Design the part that clamps a ball screw's thrust bearings into their housing and also centres the customer's motor plate on the screw.

Take the housing's outer face as datum. The bearings sit in a 26 mm bore, their outer face 2 mm below the datum; a pair may be up to 0.25 mm short. Only the outer ring may be touched, outside 21 mm diameter. Four M4 threads lie on a 27 mm square round the axis.

A 14 mm collar turns with the shaft and reaches 8 mm above the datum. There a 19 mm lock nut begins, so nothing may stand higher than that near the shaft. Motor plates seat on the datum and centre on this part with a 50 mm pilot bore.

The bearings push outward with up to 3,100 N. Quantity: 1,000 a year, for indoor use.

Clamping and piloting both depend on one axis, so I turn the 26 mm spigot and the 50 mm rim in one holding, from C45 bar. The part is then drilled and blackened.

The spigot is 2.4 mm long in a 2 mm recess. The flange therefore stands 0.4 mm off the housing, and the screws' force goes into the bearings even when the pair is 0.25 mm short. The spigot's 21 mm bore keeps it on the outer ring.

The flange is 7 mm thick, so its face ends 7.4 mm above the datum, 0.6 mm short of the lock nut. Its 15 mm bore clears the collar by 0.5 mm all round. The M4 heads sink into 7.5 mm counterbores, 4.2 mm deep, and end just below the face. Full thrust puts 775 N on each screw, about 88 MPa. The rim is held to h7 for the pilot fit.

CAD program (FreeCAD, mm):

```python
"""Bearing retainer. z = 0 is the flange's underside, 0.4 mm above the housing's outer face; z points away from the housing."""

import FreeCAD as App
import Part
from FreeCAD import Vector

EDGE = 0.5  # broken edges and lead-ins
FIXED_T = 20
BEARING_D, BEARING_W = 26, 8  # each 7000 bearing of the pair
SHOULDER_T, SHOULDER_D = 2, 21
FLANGE_D = 50  # h7: the bearing retainer is the pilot for a motor bracket or belt housing, as on a 60 mm servo flange
FLANGE_T, FLANGE_BORE, FLANGE_HOLES = 7, 15, 27
FLANGE_HOLE = 4.5
FLANGE_SINK = 7.5
FLANGE_SUNK = 4.2
FLANGE_GAP = 0.4  # the flange stands off the housing, so its spigot clamps even a pair that is 0.25 short
SPIGOT_D, SPIGOT_L = BEARING_D - 0.02, FIXED_T - SHOULDER_T - 2 * BEARING_W + FLANGE_GAP  # centres it in the bearings' bore
SIDES = (-1, 1)


def grid(along, across):
    """The four corners of a hole pattern."""
    return [(i * along / 2, j * across / 2) for i in SIDES for j in SIDES]


def edges_at(shape, z):
    """The edges centred at height z."""
    return [e for e in shape.Edges if abs(e.CenterOfMass.z - z) < 1e-3]


def hole(d, depth, x, y, z):
    """The cutter for a plain hole that goes down from a point."""
    return Part.makeCylinder(d / 2, depth, Vector(x, y, z - depth))


flange = Part.makeCylinder(FLANGE_D / 2, FLANGE_T)
flange = flange.makeChamfer(EDGE, edges_at(flange, FLANGE_T))
spigot = Part.makeCylinder(SPIGOT_D / 2, SPIGOT_L, Vector(0, 0, -SPIGOT_L))
spigot = spigot.makeChamfer(0.3, edges_at(spigot, -SPIGOT_L))
retainer = flange.fuse(spigot).removeSplitter()

retainer = retainer.cut(hole(SHOULDER_D, SPIGOT_L, 0, 0, 0))  # it bears on the outer ring only
retainer = retainer.cut(hole(FLANGE_BORE, FLANGE_T, 0, 0, FLANGE_T))
for x, y in grid(FLANGE_HOLES, FLANGE_HOLES):
    retainer = retainer.cut(hole(FLANGE_HOLE, FLANGE_T, x, y, FLANGE_T))
    retainer = retainer.cut(hole(FLANGE_SINK, FLANGE_SUNK, x, y, FLANGE_T))

result = retainer.removeSplitter()
Part.show(result)
```
